The mast of a serving robot carries three loaded shelves, all hanging off its rear. This part joins the mast to a horizontal steel plate. Measure from the robot's centre on the plate's top face: x forward, z up, mm.

- Mast: 120 wide, flat rear face at x 166, M6 threads at y ±45, z 24 and 82.
- Cables enter the mast through a 48 wide, 40 high window centred at y 0, z 56. They come from behind and must stay free.
- Plate: M6 threads at x 79 and 139, y ±84; two 4 mm dowels at x 109, y ±84, which fix the mast's position and direction.
- Load: 135 N m tipping the mast rearward. Assume this part takes it alone.
- Room: behind the mast's rear face, x above 63, |y| below 99, z below 97. Other cables rise through a grommet in the plate, 30 across, at x 88, y 0, and must stay free too.
- Dry, indoors.
- 1,200 a year.

The shelves pull rearward, so the foot reaches rearward too. A web lies on the mast's back, two gussets run back from its edges, and each ends in a foot turned outward. All of it folds from one 4 mm blank of S355, with no weld to distort it, and is zinc plated. Between the gussets the cables reach their window freely.

When the mast tips, the feet press at x 66 and the front screws pull, 73 mm away: 135 / 0.073 = 1,850 N, or 925 N a screw. Each screw sits 18 mm outside its gusset and bends about 43 mm of foot. That gives 145 MPa, well under the 355 MPa yield.

The feet stop at x 152, short of the web, so the bends don't run into each other. The gussets slope down towards the rear, where they carry less.

One dowel gets a reamed 4.03 mm hole. The other gets a slot, 4.2 × 6 mm, pointing at the first. It fixes the direction and forgives error in the 168 mm between them.

The model, in CadQuery:

```python
"""Spine foot. A web on the spine's back, two gussets and two feet, bent from one blank.

The spine is the mast. Here z counts from the floor, so the plate's top face lies at z = 196.
"""

import cadquery as cq


def grid(length, width, x=0, y=0):
    """The four corners of a hole pattern."""
    return [(x + i * length / 2, y + j * width / 2) for i in (-1, 1) for j in (-1, 1)]


def both_sides(points, y=0):
    """Points on the left side, moved out by y, and their mirror images."""
    return [(px, side * (y + py)) for side in (1, -1) for px, py in points]


CLEAR = {2.2: 2.5, 2.9: 3.2, 3: 3.4, 3.5: 4.2, 4: 4.5, 5: 5.5, 6: 6.6}
DOWEL_FREE = 4.03
DOWEL_SLOT = (6, 4.2)  # for the second pin of a pair; it points at the first
MIDDLE_Z = 190
MIDDLE_T = 6
FLOOR_2 = MIDDLE_Z + MIDDLE_T
SPINE_BACK = 166
SPINE_FRONT = 206
BOLT_Y = 45
FOOT_T, FOOT_BOLTS, FOOT_DOWELS, FOOT_SCREWS = 4, grid(60, 168, 109), both_sides([(109, 84)]), grid(2 * BOLT_Y, 58, 0, 249)
CABLE_WINDOW_Z = 252
CABLE_WINDOW = (48, 40)
WINDOW_CORNER = 5.5

rear, toe, half, low, high = 66, 152, 66, FLOOR_2 + 14, FLOOR_2 + 96
inner = half - FOOT_T

# the web and the gussets; the inside radius of a bend is one thickness
web = (
    cq.Workplane("XY", origin=(0, 0, low))
    .polyline([
        (rear, -half), (SPINE_BACK, -half), (SPINE_BACK, half), (rear, half),
        (rear, inner), (SPINE_BACK - FOOT_T, inner), (SPINE_BACK - FOOT_T, -inner), (rear, -inner),
    ])
    .close()
    .extrude(high - low)
    .edges("|Z").edges(">>X[-2]").fillet(FOOT_T)
    .edges("|Z").edges(">X").fillet(2 * FOOT_T)
)

# one foot, bent outwards from the gusset
side = (
    cq.Workplane("YZ", origin=(rear, 0, 0))
    .polyline([
        (inner, low), (inner, FLOOR_2), (half + 31, FLOOR_2),
        (half + 31, FLOOR_2 + FOOT_T), (half, FLOOR_2 + FOOT_T), (half, low),
    ])
    .close()
    .extrude(toe - rear)
    .edges("|X").edges(">>Y[1] and >>Z[1]").fillet(FOOT_T)
    .edges("|X").edges("<Y and <Z").fillet(2 * FOOT_T)
)

# the slope of the gussets
slope = (
    cq.Workplane("XZ")
    .polyline([(rear, low + 12), (toe - 14, high), (rear, high)])
    .close()
    .extrude(100, both=True)
)

window = (
    cq.Workplane("YZ", origin=(0, 0, CABLE_WINDOW_Z))
    .rect(*CABLE_WINDOW)
    .extrude(SPINE_FRONT)
    .edges("|X").fillet(WINDOW_CORNER)
)

bolts = cq.Workplane("XY").pushPoints(FOOT_BOLTS).circle(CLEAR[6] / 2).extrude(high)
screws = cq.Workplane("YZ").pushPoints(FOOT_SCREWS).circle(CLEAR[6] / 2).extrude(SPINE_FRONT)

# a reamed hole that locates the foot on one dowel, and a slot that clocks it on the other
dowel_hole = cq.Workplane("XY").pushPoints(FOOT_DOWELS[:1]).circle(DOWEL_FREE / 2).extrude(high)
dowel_slot = (
    cq.Workplane("XY", origin=(*FOOT_DOWELS[1], FLOOR_2))
    .slot2D(*DOWEL_SLOT, angle=90)
    .extrude(FOOT_T)
)

result = (
    web.union(side)
    .union(side.mirror("XZ"))
    .cut(slope)
    .cut(window)
    .cut(bolts)
    .cut(dowel_hole)
    .cut(dowel_slot)
    .cut(screws)
)
```
